Two taper roller bearings, 55 x 100 x 22.75, stand back to back in a robot's hub. Something has to hold their inner rings apart while a shaft nut clamps them.

Measured from the middle of the hub, the rings' small ends lie at ±34.75 mm. They are flat out to 66 mm diameter, and the cages begin at 75 mm. Between the bearings the hub has a 90 mm throat. The shaft is 54.99 mm and comes in after this piece, when a hand can hardly reach it any more.

Grease is pumped in on one side of the middle and leaves through a valve on the other, so it has to get past. The piece doesn't turn on the shaft. Each robot has two such hubs, which makes 400 pieces a year.

The length is fixed at 69.5 mm. I make the body 64 mm across, so it bears on the rings' flats and stays 5.5 mm clear of the cages. The bore is 55.1 mm, a loose fit on the shaft.

Until the shaft comes, a plain tube would drop to the bottom of the throat and block the way. So I leave a collar in the middle, 89.5 mm across and 8 mm wide. It has 0.25 mm all round in the throat and keeps the bore in line with the rings.

That collar would also dam the grease. Three 6 mm holes through it, on a 77 mm circle, let the grease cross from the nipple's side to the valve's.

It is turned from C45 hollow bar, which leaves less to bore out, and the holes are drilled in a jig.

The part in FreeCAD (millimetres):

```python
"""Hub spacer. z runs along the shaft from one end of the piece; the middle of the hub is at z = 34.75."""

import FreeCAD as App
import Part
from FreeCAD import Vector

UP = Vector(0, 0, 1)
LEAD_IN = 0.5
SHIM = 0.5  # behind each taper roller bearing's cup: chosen on the bench from 0.1 to 1 to set the pair's preload

BEARING_BORE, BEARING_WIDTH, BEARING_CONE = 55, 22.75, 21  # 30211
HUB_THROAT, HUB_SEAT = 90, 33.5  # each pair stands back to back: the cups bear on the ends of the throat, this far under the hub's faces
WRIST_HUB = 66
CONE_SET_BACK = HUB_SEAT - SHIM - BEARING_WIDTH  # from a hub's face to its cone

SLEEVE_BORE = BEARING_BORE + 0.1
SPACER_D, SPACER_END = 64, CONE_SET_BACK + BEARING_CONE  # it bears on the cones' small ends, clear of their cages


def hub_spacer(half):
    """Its collar keeps it in line with the cones until the shaft comes."""
    middle = half - SPACER_END
    length = 2 * middle
    low, high = middle - 4, middle + 4
    bore_r = SLEEVE_BORE / 2
    spacer_r = SPACER_D / 2
    collar_r = (HUB_THROAT - 0.5) / 2

    # The half section as (radius, z), with a lead-in on every outer corner
    section = [
        (bore_r + LEAD_IN, 0),
        (spacer_r - LEAD_IN, 0),
        (spacer_r, LEAD_IN),
        (spacer_r, low),
        (collar_r - LEAD_IN, low),
        (collar_r, low + LEAD_IN),
        (collar_r, high - LEAD_IN),
        (collar_r - LEAD_IN, high),
        (spacer_r, high),
        (spacer_r, length - LEAD_IN),
        (spacer_r - LEAD_IN, length),
        (bore_r + LEAD_IN, length),
        (bore_r, length - LEAD_IN),
        (bore_r, LEAD_IN),
    ]
    points = [Vector(r, 0, z) for r, z in section]
    profile = Part.Face(Part.makePolygon(points + points[:1]))
    spacer = profile.revolve(Vector(0, 0, 0), UP, 360)

    return spacer.cut(grease_ways(low, high))


def grease_ways(low, high):
    """Three 6 mm holes through the collar."""
    pcd = (SPACER_D + HUB_THROAT) / 2
    drill = Part.makeCylinder(6 / 2, high - low + 2, Vector(pcd / 2, 0, low - 1))
    return [drill.rotated(Vector(0, 0, 0), UP, 360 * k / 3) for k in range(3)]


result = hub_spacer(WRIST_HUB)
Part.show(result)
```
